A drone's cased electronics need a platform on four M3 threaded columns at (±14, ±37) mm from the stack's centre, 15 mm above a power board with live soldered terminals; the nose is toward -Y, and one is needed a year. On top go a 46 x 33 mm controller at (0, -15) on soft pads reaching 21 mm either side, a 21 x 30 mm receiver at (-22, 18), and a 22 mm round mast foot at (0, 14) with M3 threads 8 mm either side of its centre; a 40 x 28 mm power unit is stuck underneath at (0, -18). Leads climb past the front about 28 mm from the centre line, and everything together weighs about 100 g.

The load is small, but there are live terminals below, so the deck should insulate. Phenolic laminate does, and 2 mm leaves 4 mm of thread for an M3 x 6 screw at each fixing. It is a flat outline with holes, routed in one setting.

The outline follows what it carries. At the front it is 48 mm wide, enough for the 46 mm controller, and leaves a gap to the climbing leads. Behind the controller it widens to 68 mm to carry the receiver, whose outer side is 32.5 mm from the centre line. The widening is the same on both sides. It is 84 mm long, which leaves 3.3 mm of laminate beyond the end holes.

Six 3.4 mm holes take the four column screws and the two mast screws, with play to line them up. All corners have 4 mm radii.

The model, in CadQuery:

```python
"""Deck."""

import cadquery as cq

M3_CLEAR = 3.4
STACK_X, STACK_Y = 14, 37
STACK_HOLES = [(a * STACK_X, b * STACK_Y) for a in (1, -1) for b in (1, -1)]
DECK_T = 2
DECK_HALF = [(18, -42), (24, -30), (24, -4), (34, 2), (34, 34), (18, 42)]
SHEET_R = 4
MAST_Y = 14
MAST_FOOT_PITCH = 16


def mirrored(half):
    """A closed outline from its right half."""
    return half + [(-x, y) for x, y in reversed(half)]


MAST_HOLES = [(s * MAST_FOOT_PITCH / 2, 0) for s in (1, -1)]
DECK_HOLES = STACK_HOLES + [(x, y + MAST_Y) for x, y in MAST_HOLES]


def make_deck():
    return (
        cq.Workplane("XY")
        .polyline(mirrored(DECK_HALF))
        .close()
        .extrude(DECK_T)
        .edges("|Z")
        .fillet(SHEET_R)
        .faces(">Z")
        .workplane(origin=(0, 0, 0))
        .pushPoints(DECK_HOLES)
        .hole(M3_CLEAR)
    )


result = make_deck()
```
